Fourteen magnets of an outrunner motor need a ring behind them that closes their magnetic circuit and holds them at up to 12,770 rpm. 1,200 a year.

Heights are from the motor's mounting face. The magnets reach from 6.5 to 22, have a curved back of 45.36 mm diameter, and each spans 21 degrees. Expect about 0.9 T in the air gap, at a radius of 21.15 mm. From above, a cap enters the ring with a 45.36 mm spigot between 20.5 and 23.5, where its rim rests on the ring; that rim will follow your outside diameter. Up to 22 the spigot is cut into teeth, which stand between the magnets. The fixed base below is 44 mm across and ends at 4. Magnets and cap are both bonded in.

The finished bell is balanced with putty, which needs a place on this ring. It is exposed to damp air and dust between flights.

The ring must carry flux, so it is mild steel, turned in one setting to keep bore and outside concentric. The bore is 45.4 mm, which leaves a thin glue line round magnets and spigot.

Wall thickness follows from the flux. Half a magnet's width, 3.9 mm, over 15.5 mm at 0.9 T has to turn through the wall. With 1.8 mm wall and 18 mm length that gives 3.9 x 15.5 x 0.9 / (1.8 x 18) = 1.7 T, near the limit for this steel; more wall would add weight at the rim. The outside is then 49 mm.

The ring runs from 23.5 down to 5.5, 1 mm below the magnets. That short skirt takes the balancing putty, which spinning presses outward into the wall, and it still clears the base by 1.5 mm. Bore ends are chamfered 0.3 mm to lead in cap and magnets. The steel is painted against rust, with the bonded faces masked. What stays bare in the bore, between and below the magnets, is varnished once they are bonded and before the bell is balanced.

CAD program (CadQuery, mm):

```python
"""Flux ring. Its skirt below the magnets takes the balancing putty."""

import cadquery as cq

LEAD_IN = 0.3
BELL_D, RING_BORE, RING_Z, RING_TOP = 49, 45.4, 5.5, 23.5

bore, c = RING_BORE / 2, LEAD_IN

result = (
    cq.Workplane("XZ")
    .polyline([
        (bore, RING_Z + c),
        (bore + c, RING_Z),
        (BELL_D / 2 - c, RING_Z),
        (BELL_D / 2, RING_Z + c),
        (BELL_D / 2, RING_TOP),
        (bore + c, RING_TOP),
        (bore, RING_TOP - c),
    ])
    .close()
    .revolve(360, (0, 0, 0), (0, 1, 0))
)
```
